On each side of a reach truck a leg with two load wheels stands out ahead of the body. This part passes the leg's turning moment sideways into the chassis.

Positions in mm: x rearward from the fork face, y outward from the centre plane, z up from the floor.
- The leg's inner face is a steel wall at y 535. It ends at x 360 and reaches up to z 252.
- The chassis offers a steel cheek with its outer face at y 401, from x 228 to 446, also up to z 252.
- Between them lies a steel floor plate with its top at z 63.4.
- Stay between x 228 and 360.
- The wheels push up with 24.7 kN at x -420, y 598.
- Dry indoor use, 300 a year.

The wheel force acts about 0.72 m ahead of this part, so the part is a short torsion bar: 24.7 kN x 0.72 m = 18 kN m across a gap of 134 mm. A box of thinner plates could carry that, but its corner welds would lie in the most twisted place. I use one solid block of S355, flame cut from 101.6 mm plate and welded to the leg, the cheek and the floor plate.

The section is 101.6 mm along the truck and 181 mm high. The twist then gives about 40 MPa, which leaves the welds round the ends as the parts to watch. The rear face stands at x 348, 12 mm short of the leg's end, so an upright fillet has a ledge there. Flush with that end, the square edge would leave a fillet no ledge and a butt weld no groove, so the joint to the leg would lack one of its two upright welds, and the twist needs both. A bevel would make room for that weld too, but it is one more cut. The front face comes to x 246.4, which still leaves 18.4 mm of the cheek for the weld in front. The top stops at z 244, 8 mm below both neighbours, so a fillet weld has a ledge to lie on. The block needs no machining, since it meets its neighbours only through welds.

The model, in CadQuery:

```python
"""Torque block. Carries the outrigger's twist into the toe plate and the mast's cheek.

Drawn for the left leg, where the brief's outward y is negative.
"""

import cadquery as cq

PLATE_19 = 19.05
PLATE_25 = 25.4
PLATE_102 = 101.6
GROUND_GAP = 38
TOE_TOP = GROUND_GAP + PLATE_25
LEG_Y = 662
LEG_W = 127
LEG_IN = LEG_Y - LEG_W
GUSSET_X = (38, 167, 360)
GUSSET_TOP = 252
MAST_Y = 381
WELD_LEDGE = 12  # of the leg's face, left free behind the block for an upright fillet weld

width = LEG_IN - (MAST_Y + 1 + PLATE_19)
height = GUSSET_TOP - 8 - TOE_TOP

torque = (
    cq.Workplane("XY")
    .box(PLATE_102, width, height, centered=False)
    .translate((GUSSET_X[2] - WELD_LEDGE - PLATE_102, -LEG_IN, TOE_TOP))
)

result = torque
```
